- Joins the hub and rim of a handwheel; there are three, 120 degrees apart, in one plane.
- Datum: the wheel's axis.
- Hub: a steel cylinder, 31.75 mm in diameter, along the axis.
- Rim: a ring of steel tube, 16 mm in diameter, its centreline at a radius of 176 mm.
- Joined to both for good, with no sharp corners for a gloved hand.
- Load: 50 N along the rim in either direction. One spoke should be able to carry it alone.
- 360 a year.

Mild steel tube of 16 × 1.5 mm is used, the same outside size as the rim, so the joints blend and weld evenly. If one spoke takes all 50 N, it bends most at the hub: 50 N × 160 mm = 8 N·m, or 35 MPa. Tube strength is no issue.

The ends matter more. Both are coped. The inner end fits round the 31.75 mm hub. The outer end is a hollow of 8 mm radius across the tube, set back 0.2 mm from the rim. The rim's curve takes up 0.19 mm of this at the sides of the tube, so as drawn the spoke has only 0.01 mm of play and may jam in the welding jig. Before any are made, the hollow's centre must move 0.3 mm nearer the hub, to 175.5 mm from the axis (`COPE_R`). All three spokes then drop in, and the weld fills the gap.

Welding closes both ends, and the trapped air would blow through the last of the weld. A 3 mm hole through one wall, 40 mm from the axis, lets it out. It is on the side facing away from the operator.

The tube is sawn, coped, drilled and TIG welded. The whole wheel is then powder coated.

CAD program (CadQuery, mm):

```python
"""Spoke."""

import cadquery as cq

IN = 25.4
HUB_D = 1.25 * IN
RIM_R = 176
TUBE_D = 16
TUBE_WALL = 1.5
SPOKE_FROM, SPOKE_TO, COPE_R = 13, RIM_R - 2.5, RIM_R - 0.2
VENT_D, VENT_R = 3, 40  # weld vents

hub = cq.Workplane("XY").circle(HUB_D / 2).extrude(TUBE_D, both=True)
cope = cq.Workplane("XZ").center(COPE_R, 0).circle(TUBE_D / 2).extrude(TUBE_D, both=True)
vent = (
    cq.Workplane("XY", origin=(VENT_R, 0, -TUBE_D / 2))
    .circle(VENT_D / 2)
    .extrude(2 * TUBE_WALL)
)

spoke = (
    cq.Workplane("YZ")
    .workplane(offset=SPOKE_FROM)
    .circle(TUBE_D / 2)
    .circle(TUBE_D / 2 - TUBE_WALL)
    .extrude(SPOKE_TO - SPOKE_FROM)
    .cut(hub)
    .cut(cope)
    .cut(vent)
)

result = spoke
```
